A prosthetic thumb is swung by hand and must click into place at 0°, 57° and 68°. This piece gives the balls their track.

- It lies between an aluminium wall and the swinging bracket, which are 1.1 mm apart. The wall's edge passes 4 mm from the swing axis at 0° and at 90°, and is rounded between them. From 90° it runs straight on as far as the dowel, 4 mm beside the line from axis to dowel. Nowhere is it nearer to the axis.
- An M3 shoulder screw passes through it on the swing axis and clamps it. A fixed 4 mm dowel stands 9 mm from that axis, at 180°.
- Two pairs of 3.5 mm steel balls run on it at a radius of 5.2 mm, each pressed with about 30 N. The balls of a pair are opposite each other. At 0° of swing the first pair stands at 84.5° and 264.5°, the second 57° behind it. Swing adds to the angle.
- From 8 mm off the axis toward the dowel, a surface lies 3.2 mm to one side of the line between them.
- Sweat; daily clicks for years. 300 a year.

Balls would soon wear a track into the aluminium wall, and for part of their way there is no wall under them, so they run on a plate of stainless 420, hardened to 52 HRC. It's laser cut, drilled in a jig and then hardened. At 1 mm it leaves 0.1 mm to the bracket. Where it overhangs the wall, a ball presses 1.2 mm past the edge: 30 N x 1.2 mm are 36 N mm. If only 4 mm of the plate's width took that, it would be 54 MPa, and the hardened steel bears over 1000.

Four holes of 2.8 mm serve three positions. The first pair drops into holes at 84.5° and 264.5° at the start, and into holes at 152.5° and 332.5° after 68°. The second pair, 57° behind, drops into the first two holes at 57°.

A 3.5 mm ball sinks 0.7 mm into a 2.8 mm hole, so it rests on the edge and doesn't reach the wall behind.

The disc is 16 mm across, which carries the whole track. The screw alone might let it creep round, so an ear reaches over the dowel with a 4.1 mm hole. The ear is 3.1 mm to each side, just inside the 3.2 mm available.

CAD program (CadQuery, mm):

```python
"""Detent plate. The swing shaft clamps it, and the stop pin keeps it from turning."""

import math
import cadquery as cq

SWING_START = 15
SWING_RANGE = 68
SWING_THREAD = 3
DETENT_PLATE_R = 8
DETENT_PLATE_T = 1
DETENT_R = 5.2
DETENT_SEAT = 2.8
DETENT_TURN = 69.5
SWING_STOP_R = 9
SWING_STOP_TURN = 180
STOP_PIN = (4, 10)
STOP_BOSS = 3.6


def polar(radius, turn):
    return radius * math.cos(math.radians(turn)), radius * math.sin(math.radians(turn))


DETENT_SEATS = [polar(DETENT_R, SWING_START + DETENT_TURN + swing + side) for swing in (0, SWING_RANGE) for side in (0, 180)]

stop, ear = polar(SWING_STOP_R, SWING_STOP_TURN), STOP_BOSS - 0.5
plate = (
    cq.Workplane("XY")
    .circle(DETENT_PLATE_R)
    .extrude(DETENT_PLATE_T)
    .pushPoints([(stop[0] / 2, stop[1] / 2)])
    .slot2D(SWING_STOP_R + 2 * ear, 2 * ear, SWING_STOP_TURN)
    .extrude(DETENT_PLATE_T)
)
plate = (
    plate.faces(">Z")
    .workplane(origin=(0, 0, 0))
    .hole(SWING_THREAD + 0.1)
    .pushPoints([stop])
    .hole(STOP_PIN[0] + 0.1)
    .pushPoints(DETENT_SEATS)
    .hole(DETENT_SEAT)
)

result = plate
```
